This cap closes the rear end of a 16 mm air cylinder and is the piston's stop. All positions are from the cylinder's rear face.

- A circlip 1 mm thick bears on the groove flank at 1.6 mm, so the cap rests against it at 2.6 mm.
- The recess is 17 mm across, at full size from 4.0 to 8.1 mm. It then narrows to the 16 mm bore at 9.0 mm, at 30° to the axis.
- The piston must stop at 9.0 mm.
- The seal is an O-ring of 1.5 mm cord in the full-size part of the recess.
- The circlip must spring into its groove without the cap pressing on it.
- Air at 0.7 MPa pushes outward with 159 N. The piston presses outward on the stop face with 106 N.
- The air may be damp. Fitters take out the circlip with pliers and push the cap out from inside.

We need 3,000 a year.

All faces are round about one axis, so the cap is turned from 6061-T6 bar and anodised against damp air.

Its length follows from the two stops: 9.0 − 2.6 = 6.4 mm. The outside is 16.9 mm, which slides into the 17 mm recess.

The nose has the same 30° slope as the seat but ends at 15.71 mm instead of 16. That leaves 0.25 mm of axial room, so the cap can be pushed in past its resting place while the circlip goes in. Air and piston then push it back against the circlip.

The O-ring groove starts 1.8 mm from the outer face, at 4.4 mm in the cylinder, where the recess has its full size. Its floor is 14.5 mm across, leaving 1.25 mm for the 1.5 mm cord, a squeeze of 17%. The seal does not slide, so it can take that much.

CAD program (build123d, mm):

```python
"""Rear cap. Z runs into the cylinder from the cap's outer face, which lies 2.6 mm in from the cylinder's rear face."""

from math import radians, tan
from build123d import *

EDGE = 0.25  # broken edges
RECESS_D, RECESS_DEPTH = 17, 1.6  # clear depth, down to the circlip
BORE = 16
CLIP_T = 1
CLIP_Y = RECESS_DEPTH  # the groove's flank that carries the air's thrust
GLAND_W = 2
GLAND_H = 1.25
CAP_END_Y, SEAT_ANGLE = 9, 30  # the cap's cone seat also leads the piston seal in
CAP_FLOAT = 0.25  # the cap goes in this much further while the circlip is fitted; air and piston then keep it on the circlip
CAP_Y = CLIP_Y + CLIP_T
CAP_D, CAP_L = RECESS_D - 0.1, CAP_END_Y - CAP_Y
CAP_NOSE_D = BORE - 2 * CAP_FLOAT * tan(radians(SEAT_ANGLE))
CAP_GLAND_Z = 1.8


def turned(*corners):
    """Half section of a round piece, from (diameter, z) corners."""
    with BuildSketch(Plane.XZ) as section:
        Polygon(*[(d / 2, z) for d, z in corners], align=None)
    return section.sketch


gland_d, nose = RECESS_D - 2 * GLAND_H, (CAP_D - CAP_NOSE_D) / 2 / tan(radians(SEAT_ANGLE))
with BuildPart() as cap:
    revolve(turned(
        (0, 0), (CAP_D - 2 * EDGE, 0), (CAP_D, EDGE),
        (CAP_D, CAP_GLAND_Z), (gland_d, CAP_GLAND_Z), (gland_d, CAP_GLAND_Z + GLAND_W), (CAP_D, CAP_GLAND_Z + GLAND_W),
        (CAP_D, CAP_L - nose), (CAP_NOSE_D, CAP_L), (0, CAP_L)), Axis.Z)

result = cap.part
```
